A kiosk's front door hangs in front of its welded steel frame and turns on two pins. This piece holds the upper pin and covers the door's head.

Measure x from the cabinet's left side, y back from the door's front, and z up from the door's top.

- Frame's front face: y = 40, across the whole width, of mild steel. It carries the piece.
- Door: 724 wide from x = 0, and 37 deep.
- Pin: steel dowel, 6 mm diameter and 24 long, upright at x = 10, y = 17, pressed in and pointing down into the door's bush.
- The bush is 5 mm long, with its top at z = 1. Leave 4 mm above it, since the frame may stray by 3.
- A sign begins at z = 15.
- Side load on the pin: 150 N in any direction, from the door's weight and a person leaning on it. The door's weight rests on the lower pin.
- 200 a year.

Between the bush's play, which ends at z = 5, and the sign at z = 15 there are 10 mm. A flat plate fits there, and the 150 N acts in its own plane, where it is stiffest.

I make it 6 mm thick. That gives the pin a seat as long as its diameter, which matters because the door pushes on the pin below the plate and tries to tilt it. Its middle lies 9.5 mm above the push, so the hole's edge sees 150 / 36 + 150 x 9.5 / 36 = 44 MPa. The plate fills z = 5 to 11.

It is 724 x 40 mm, so it covers the door's head and ends level with its front. The long rear edge gives plenty of length for welding. The two front corners have a radius of 2 mm, since people can touch them.

S235 welds readily to the frame. The outline is laser cut, and the pin's hole is reamed to 5.97 mm for a press fit.

CAD program (CadQuery, mm):

```python
"""Header lip. Here z = 0 is the plate's underside, 5 mm above the door's top; x and y are the brief's. LIP_Z is measured from the floor."""

import cadquery as cq

FACE = 40
DOOR_W = 724
LIP_Z = (1628, 1634)
FRONT_PIVOT = (10, 17)
PIN_SEAT = 5.97

result = (
    cq.Workplane("XY")
    .box(DOOR_W, FACE, LIP_Z[1] - LIP_Z[0], centered=False)
    .edges("|Z")
    .edges("<Y")
    .fillet(2)
    .faces(">Z")
    .workplane(origin=(0, 0, 0))
    .pushPoints([FRONT_PIVOT])
    .hole(PIN_SEAT)
)
```
